A bought torch-cleaning unit stands on a steel column inside a robot cell. This part joins the two.

- Column: square tube, 70 mm outside, 5 mm wall, cut square at the top. The part is welded to it, centred.
- Cleaning unit: flat base 160 × 160 mm, with four M8 threads, 16 mm deep, on a 116 mm square. Its mass is 10 kg.
- The unit must come off with a hex key, without disturbing the weld.
- The torch may push the unit sideways with 200 N, 215 mm above its base.
- Spatter and anti-spatter oil; painted.

One is needed per cell, 30 a year.

The unit is threaded from below, so the screws must pass beside the column. On the 116 mm square their centres lie 23 mm outside its walls, which leaves room for M8 heads and a key next to the weld. The plate takes the unit's own outline, 160 × 160 mm with 5 mm corners, so nothing sticks out to catch the torch cable.

A sideways push of 200 N gives 43 N m, or about 185 N on each of two screws. That hardly stresses a 10 mm plate. The thickness is there to keep the seat flat when the column is welded on. An M8 × 20 screw then engages 10 mm in the unit.

The plate is S235, for welding, and is laser-cut complete: outline, four 9 mm clearance holes and a 30 mm hole in the middle. No machining follows.

CAD program (FreeCAD, mm):

```python
"""Cleaner plate."""

import FreeCAD as App
import Part
from FreeCAD import Vector

CLEAR = {8: 9}
CLEANER_PLATE = 10
CLEANER_HEAD, CLEANER_BOLTS = (160, 160, 220), 116


def corners(length, width):
    return [(u * length / 2, v * width / 2) for u in (-1, 1) for v in (-1, 1)]


def make_cleaner_plate():
    length, width = CLEANER_HEAD[:2]
    plate = Part.makeBox(length, width, CLEANER_PLATE, Vector(-length / 2, -width / 2, 0))
    upright = [e for e in plate.Edges if abs(e.BoundBox.ZLength - CLEANER_PLATE) < 0.01]
    plate = plate.makeFillet(5, upright)
    holes = [Part.makeCylinder(15, CLEANER_PLATE + 2, Vector(0, 0, -1))]
    for x, y in corners(CLEANER_BOLTS, CLEANER_BOLTS):
        holes.append(Part.makeCylinder(CLEAR[8] / 2, CLEANER_PLATE + 2, Vector(x, y, -1)))
    return plate.cut(holes)


result = make_cleaner_plate()
Part.show(result)
```
